A wafer robot's head holds two blades back to back, each pressed onto its seat by one of these parts. Lengths count from the swing axis outward along the blade, heights from the seat.

- Blade root: up to 58 mm wide, 2.6 to 3 mm thick. Any thickness in that range must be gripped firmly.
- Head: a seat 59 mm wide between lips 1.5 mm wide and 2.5 mm high, ending at 39 mm. Pins stand 2.3 mm high.
- Threads: four M4, 6.5 mm deep, 34 mm apart across and 20 mm along, centred at 21.5 mm.
- The opposite blade's clamp begins at the axis.
- With no blade fitted, the part stays on the head and must not press on the pins.
- Load: 6.5 N on the blade, 190 mm out.
- Screw heads must not stand above the top.
- ISO class 3 air, wiped with isopropanol.
- Two a robot, 120 a year.

The grip has to work on blades that differ by 0.4 mm, so the underside is one plain face. It spans the full 62 mm of the head. With the seat empty it rests on the 2.5 mm lips, 0.2 mm above the pins. A blade lifts it 0.1 to 0.5 mm off the lips and takes the whole clamping force.

The load tips the blade over the seat's outer end with 6.5 × (0.19 - 0.039) = 0.98 N m. Even if only the inner two screws held, 27.5 mm from that end, each would carry 18 N.

At 6.5 mm thick the plate sinks the 4 mm M4 heads flush and keeps 2.5 mm under them. It is 38.8 mm long, which leaves 0.4 mm between the two clamps so that each seats on its own blade.

It is milled from aluminium 6061-T6 to save swung weight, and black anodised against wear and wiping. The outer top edge has a 3 mm bevel.

The model, in FreeCAD:

```python
"""Clamp plate. It rests on the lips while the seat is empty; a blade 2.6 to 3 thick lifts it off them and is clamped.
The origin is on the underside, midway between the four screws: 21.5 out from the swing axis, and 2.5 above the seat while that is empty. y points outward along the blade, z up."""

import FreeCAD as App
import Part
from FreeCAD import Vector

DOWN = Vector(0, 0, -1)
CLEAR = {2: 2.4, 3: 3.4, 4: 4.5, 5: 5.5}
COUNTERBORE = {3: 6.5, 4: 8, 5: 10}
HEAD_W = 62
HEAD_L = 78
CLAMP_T, CLAMP_CHAMFER, CLAMP_GAP, CLAMP_HOLES, CLAMP_Y = 6.5, 3, 0.4, (34, 20), 21.5
CLAMP_SINK = 4


def corners(length, width=None):
    return [(u * length / 2, v * (width or length) / 2) for u in (-1, 1) for v in (-1, 1)]


def drill(shape, points, way, diameter, depth):
    return shape.cut([Part.makeCylinder(diameter / 2, depth, point, way) for point in points])


def counterbore(shape, points, way, size, depth, through):
    shape = drill(shape, points, way, CLEAR[size], through)
    return drill(shape, points, way, COUNTERBORE[size], depth)


y_min, y_max = CLAMP_GAP / 2 - CLAMP_Y, HEAD_L / 2 - CLAMP_Y
plate = Part.makeBox(HEAD_W, y_max - y_min, CLAMP_T, Vector(-HEAD_W / 2, y_min, 0))
top_edge = [e for e in plate.Edges if e.CenterOfMass.isEqual(Vector(0, y_max, CLAMP_T), 1e-4)]
plate = plate.makeChamfer(CLAMP_CHAMFER, top_edge)
plate = counterbore(plate, [Vector(x, y, CLAMP_T) for x, y in corners(*CLAMP_HOLES)], DOWN, 4, CLAMP_SINK, CLAMP_T)

result = plate
Part.show(result)
```
